- Skeleton of a flapping wing's blade. Two identical pieces lie on either side of a 25 µm film, with 12 µm of adhesive on each side; one of them carries a thin polyester membrane.
- Datum: x outward from the wing's root, y up from the hinge line.
- The blade hangs from a film hinge that runs from x 0 to 14. The hinge's bare band ends at y -0.35, and this part must grip the film all along that edge.
- The membrane needs about 60 mm² of area, and no part of the blade may hang lower than y -6.5.
- The blade swings ±59° about the hinge, 330 times a second, driven by air and its own inertia. Air load peaks near 10 mN. The hinge pulls back with 0.07 N·mm.
- Weight far from the hinge delays the flip.
- 80 a year.

Keep the material at the hinge and let thin veins do the rest. A rail 0.2 mm wide follows the hinge for all 14 mm. A rib drops from it at the root, narrows from 0.3 mm to 0.2 mm, and bends through a rounded knee into the first of three veins. All veins are 0.14 mm wide and slope outward at 45°.

One shared angle lets a single ply serve everywhere: its outer layers run along the rail, and its middle layer along the veins. The ply is 0.07 mm thick. If the middle vein takes half the air load at half its 7.2 mm length, the pair sees about 22 MPa.

The trailing edge is a curve, lowest at y -5.85, and encloses about 59 mm². No carbon runs along it between the veins, which saves weight where it would delay the flip most. Radii of 0.5 mm blend the rail into the root rib, and into the root side of the two veins that start from it.

Laser cutting suits such fine bars, which stay in their sheet until the wing is pressed.

The part in FreeCAD (millimetres):

```python
"""Wing frame. The rail under the hinge, the root rib with its knee, and three slanting veins."""

import math
import FreeCAD as App
import Part
from FreeCAD import Vector

PLY = 0.07  # thin carbon laminate, itself of three layers: fibres along x, along the wing's veins, and along x
WING_LENGTH = 14.0
PITCH_GAP = 0.7
RAIL_W = 0.2  # one edge is cut before the pressing and one after; half of it would still hold the blade
VEIN_W, ROOT_RIB_W = 0.14, 0.3
VEIN_ANGLE, CROTCH_R, BLEND_R, KNEE_R = 45, 0.1, 0.5, 0.6
RAIL_DEPTH = (PITCH_GAP + RAIL_W) / 2
VEINS = [(0.15, 1.9, 3.45), (3.6, RAIL_DEPTH, 5.1), (9.7, RAIL_DEPTH, 2.9)]  # x and depth where each starts, and how far it drops
PANE_DEPTH = 6.5  # the panes between the veins are cut out past the trailing edge


def on_vein(vein, depth, side=0):
    """A point of a vein at that depth: on its middle, or on the edge toward the root (-1) or the tip (1)."""
    x, start, _ = vein
    angle = math.radians(VEIN_ANGLE)
    return Vector(x + (depth - start) / math.tan(angle) + side * VEIN_W / 2 / math.sin(angle), -depth, 0)


def corner_arc(before, corner, after, radius):
    """Start, middle and end of the arc that rounds a corner between two straight lines."""
    u = (before - corner).normalize()
    v = (after - corner).normalize()
    half = u.getAngle(v) / 2
    length = radius / math.tan(half)
    middle = corner + (u + v).normalize() * (radius / math.sin(half) - radius)
    return corner + u * length, middle, corner + v * length


def blade_outline():
    """All that hangs under the hinge: down the root rib and the first vein, and round the trailing edge."""
    root, tip = Vector(0, -PITCH_GAP / 2, 0), Vector(WING_LENGTH, -PITCH_GAP / 2, 0)
    knee = on_vein(VEINS[0], VEINS[0][1] + VEIN_W / 2, -1)
    ends = [on_vein(vein, vein[1] + vein[2], side) for vein, side in zip(VEINS, (-1, 0, 0))]
    bend = corner_arc(root, knee, ends[0], KNEE_R)
    trailing = Part.Arc(*ends).toShape()

    # the last arc leaves the trailing edge tangentially and ends at the tip
    tangent = trailing.tangentAt(trailing.LastParameter)
    chord = tip - ends[-1]
    length = chord.Length
    chord.normalize()
    middle = ends[-1] + (tangent + chord) * (length / 2 / (1 + tangent.dot(chord)))

    return Part.Face(Part.Wire([
        Part.LineSegment(tip, root).toShape(),
        Part.LineSegment(root, bend[0]).toShape(),
        Part.Arc(*bend).toShape(),
        Part.LineSegment(bend[2], ends[0]).toShape(),
        trailing,
        Part.Arc(ends[-1], middle, tip).toShape(),
    ]))


def panes():
    """The three openings under the rail, which blends into the root rib, into the second and third veins and into a claw at the tip."""
    first, second, third = VEINS
    rail = PITCH_GAP / 2 + RAIL_W
    tip_depth = third[1] + (WING_LENGTH - on_vein(third, third[1], 1).x) * math.tan(math.radians(VEIN_ANGLE))
    corners = [  # each with its radius
        [(Vector(ROOT_RIB_W, -rail, 0), BLEND_R), (on_vein(first, first[1] + VEIN_W / 2, 1), KNEE_R), (on_vein(first, PANE_DEPTH, 1), CROTCH_R), (on_vein(second, PANE_DEPTH, -1), CROTCH_R), (on_vein(second, rail, -1), BLEND_R)],
        [(on_vein(second, rail, 1), CROTCH_R), (on_vein(second, PANE_DEPTH, 1), CROTCH_R), (on_vein(third, PANE_DEPTH, -1), CROTCH_R), (on_vein(third, rail, -1), BLEND_R)],
        [(on_vein(third, rail, 1), CROTCH_R), (on_vein(third, tip_depth, 1), CROTCH_R), (Vector(WING_LENGTH, -rail, 0), BLEND_R)],
    ]
    openings = []
    for pane in corners:
        arcs = []
        for i, (corner, radius) in enumerate(pane):
            arcs.append(corner_arc(pane[i - 1][0], corner, pane[(i + 1) % len(pane)][0], radius))
        edges = []
        for i, arc in enumerate(arcs):
            edges.append(Part.LineSegment(arcs[i - 1][2], arc[0]).toShape())
            edges.append(Part.Arc(*arc).toShape())
        openings.append(Part.Face(Part.Wire(edges)))
    return openings


thickness = Vector(0, 0, PLY)
result = blade_outline().extrude(thickness).cut([pane.extrude(thickness) for pane in panes()])
Part.show(result)
```
